A tester reads a cell's voltage through a pin that slides inside the hollow current plunger and touches the cell before the plunger does. Depths count from the plunger's top face. The pin must stand 1.5 mm proud and be able to sink 2 mm, so that the cell always reaches the plunger. An acetal bush with a 1.4 mm bore fills the plunger's tip from 0.2 to 7 mm deep, and a PEEK bush with a 2.5 mm bore its foot from 17.5 to 21 mm. Between them the brass bore is 4 mm wide and must not be touched. A spring, 2.3 mm outside and 1.9 inside, pushes up at 20 mm depth with 0.4 to 1.1 N and takes the signal away; when the probe is pressed home its floor comes up to 28.5 mm. Each tester has eight such probes, which makes 24,000 pins a year.

To touch first and then give way, the pin needs a stop in each direction, and the two bushes already offer them. A 3 mm collar, 8.5 mm long, runs between their ends, which are 10.5 mm apart. The difference is the 2 mm of travel, and 0.5 mm of it remains when the tip is flush with the plunger. The collar keeps 0.5 mm from the brass bore all round.

I turn the pin from C360 brass and gold plate it, because a contact pressed with about 1 N cannot be relied on to break through tarnish.

The tip is 1.2 mm thick, with 0.1 mm a side in its bush, and ends in a short cone. Below the collar a 2.2 mm shank runs in the lower bush with 0.15 mm a side. It steps down to a 1.5 mm tail: the spring pushes on the step, and the 6 mm tail keeps its coils in line. With the pin sunk fully, the tail ends at 28 mm, still 0.5 mm above the spring's floor.

CAD program (CadQuery, mm):

```python
"""Sense pin, at rest. Heights count upward, and the plunger's top face lies at z = 20.5, so a depth is 20.5 - z."""

import cadquery as cq

PLUNGER_TOP = 20.5
PLUNGER_BORE_TOP = 16
BARREL_TOP = 6.5
PISTON_L = 6
PISTON_Z = BARREL_TOP - PISTON_L
BUSH_L = 2.5
TIP_BUSH_L = 2.5
SENSE_TIP, SENSE_PROUD = 1.2, 1.5
SENSE_TRAVEL = SENSE_PROUD + 0.5  # the cell always reaches the plunger
SENSE_COLLAR, SENSE_SHANK, SENSE_TAIL, SENSE_TAIL_END = 3, 2.2, 1.5, -5.5
SENSE_COLLAR_Z = (PISTON_Z + BUSH_L + SENSE_TRAVEL, PLUNGER_BORE_TOP - TIP_BUSH_L)  # it runs between the plunger's bushes


def half_section(*corners):
    """The half section of a round piece, from (diameter, height) corners."""
    return cq.Workplane("XZ").polyline([(d / 2, z) for d, z in corners]).close()


top = PLUNGER_TOP + SENSE_PROUD
low, high = SENSE_COLLAR_Z
pin = half_section(
    (0, SENSE_TAIL_END), (SENSE_TAIL - 0.6, SENSE_TAIL_END), (SENSE_TAIL, SENSE_TAIL_END + 0.5), (SENSE_TAIL, PISTON_Z), (SENSE_SHANK, PISTON_Z),
    (SENSE_SHANK, low), (SENSE_COLLAR, low), (SENSE_COLLAR, high), (SENSE_TIP, high), (SENSE_TIP, top - 0.5), (0.4, top), (0, top),
).revolve(360, (0, 0, 0), (0, 1, 0))

result = pin
```
